To raise a turntable's stylus, this piece pushes the arm's tube up from below, wherever the arm has swung to. Angles count about the arm's upright axis from the parked tube; heights count from this piece's top when raised.

- The tube swings 47 degrees inward, and should be lifted at a radius of about 33 mm.
- Piston, 5 mm across, fixed in this piece: 35 mm radius, 27 degrees outward. It moves 1.6 mm up and down.
- Guide pin, 3 mm, bonded in: 35 mm radius, 14 degrees outward. It stops this piece turning, and a spring draws it down with up to 1.8 N.
- The tube presses with 0.18 N.
- The block that guides both pins has its top 6.6 mm below. The piston runs in a 5.1 mm bore with damping fluid, which holds it over a length of 9.2 mm when raised.
- A fixed pin reaches out to a radius of 23 mm.
- The lift must be equal over the whole swing. Visible, black; 300 a year.

An equal lift over the swing calls for an arc about the arm's own axis, with a level top. The bar follows a 35 mm radius and is 4 mm wide, so its inner edge meets the tube at 33 mm. It runs 3 degrees past the end of the swing, so the tube can't slip off.

It is held at one end only, which makes stiffness and play the questions. In aluminium, 4 mm thick, 0.18 N at the far end, 43.6 mm away, bends it by less than 0.01 mm. That is nothing beside a 1.6 mm stroke. The thickness also leaves 1 mm above the guide block when the bar is down.

Play counts for far more. The piston has 0.1 mm over 9.2 mm of bore, and the spring always tips the bar toward its free end. The tube then lies about 0.2 mm low when parked and 0.4 mm low at the end of its swing, so the lift isn't yet equal. Before this is made, the block's bore must come down to 5.02 mm, with a damping fluid a fifth as thick. That cuts the difference to about 0.05 mm.

Round the two pins it widens to a straight head of 8 mm. The piston is pressed into a 4.98 mm hole. The guide pin's hole is 3.1 mm, loose enough for the pin to find its own line in the block before the bond sets.

I mill it from plate, face the underside, and anodise it black.

The model, in CadQuery:

```python
"""Lift bar. An arc about the arm's upright axis; the tube lies on z = 0.

The parked tube points to 270 degrees, and swings inward to 223.
"""

from math import cos, dist, radians, sin
import cadquery as cq


def polar(r, angle, centre=(0, 0)):
    return centre[0] + r * cos(radians(angle)), centre[1] + r * sin(radians(angle))


PIN_FIT = 0.02
SWING = 47
BAR_R, BAR_W, BAR_T, PISTON_ANGLE, GUIDE_ANGLE = 35, 4, 4, 297, 284
PISTON, GUIDE = polar(BAR_R, PISTON_ANGLE), polar(BAR_R, GUIDE_ANGLE)
PISTON_D = 5
GUIDE_D = 3

end = 270 - SWING - 3
middle = (end + PISTON_ANGLE) / 2
outer, inner = BAR_R + BAR_W / 2, BAR_R - BAR_W / 2

# Curved bar with round ends
bar = (
    cq.Workplane("XY")
    .moveTo(*polar(outer, end))
    .threePointArc(polar(outer, middle), polar(outer, PISTON_ANGLE))
    .threePointArc(
        polar(BAR_W / 2, PISTON_ANGLE + 90, PISTON), polar(inner, PISTON_ANGLE)
    )
    .threePointArc(polar(inner, middle), polar(inner, end))
    .threePointArc(
        polar(BAR_W / 2, end - 90, polar(BAR_R, end)), polar(outer, end)
    )
    .close()
    .extrude(-BAR_T)
)

# Straight head around the guide and piston holes
head_centre = ((GUIDE[0] + PISTON[0]) / 2, (GUIDE[1] + PISTON[1]) / 2)
head_angle = (GUIDE_ANGLE + PISTON_ANGLE) / 2 - 270
head = (
    cq.Workplane("XY")
    .pushPoints([head_centre])
    .slot2D(dist(GUIDE, PISTON) + PISTON_D + 3, PISTON_D + 3, head_angle)
    .extrude(-BAR_T)
)

result = (
    bar.union(head)
    .pushPoints([PISTON])
    .hole(PISTON_D - PIN_FIT)
    .pushPoints([GUIDE])
    .hole(GUIDE_D + 0.1)
)
```
